A roller carriage loses its play on the guide rods when two of its four rollers can be shifted sideways by 0.5 mm either way, set from above with a screwdriver and then locked by the roller's own M4 x 16 axle screw from below. The part that does this sits in a 7 mm bore through the aluminium carriage, with a 10.5 mm counterbore 3 mm deep at the top and 13.5 mm of bore beneath it, and nothing may stand above the carriage's top face, on which another plate lies. The screw passes up through roller and washer, the washer bears on the carriage's underside round the bore, and the roller loads the axle with about 26 N lengthwise; the yearly need is 240.

Sideways shift, a screwdriver from above and a lock from below suggest a flanged bush with its thread off centre. It is turned from C360 brass, which cuts cleanly and turns easily in an aluminium bore. The thread and slot follow on the mill.

The M4 thread lies 0.5 mm off the axis, so half a turn moves the roller through the whole range of 1 mm. The body is 6.96 mm across for the 7 mm bore. It is 13.2 mm long, 0.3 mm shorter than the bore, so the screw squeezes the carriage between head and washer and locks the bush. At equal length the washer could bear on the bush instead and leave it free to turn.

The head is 10 mm across and 2.8 mm high, 0.2 mm below the top face. Its slot is 1.5 mm wide and 1.2 deep.

The model, in CadQuery:

```python
"""Eccentric. The head seats on z = 0; the thread lies off centre toward -x."""

import cadquery as cq

MOUTH = 0.3
ECCENTRIC_D, ECCENTRIC_PLAY, ECCENTRIC_L, ECCENTRIC_THROW = 7, 0.04, 13.2, 0.5
ECCENTRIC_HEAD = (10, 2.8)
ECCENTRIC_SLOT = (1.5, 1.2)

head = cq.Workplane("XY").circle(ECCENTRIC_HEAD[0] / 2).extrude(ECCENTRIC_HEAD[1])

bush = (
    cq.Workplane("XY")
    .circle((ECCENTRIC_D - ECCENTRIC_PLAY) / 2)
    .extrude(-ECCENTRIC_L)
    .faces("<Z")
    .edges()
    .chamfer(MOUTH)
    .union(head)
    .faces(">Z")
    .workplane(origin=(-ECCENTRIC_THROW, 0, 0))
    .hole(4)
    .faces(">Z")
    .workplane(origin=(0, 0, 0))
    .rect(2 * ECCENTRIC_HEAD[0], ECCENTRIC_SLOT[0])
    .cutBlind(-ECCENTRIC_SLOT[1])
)

result = bush
```
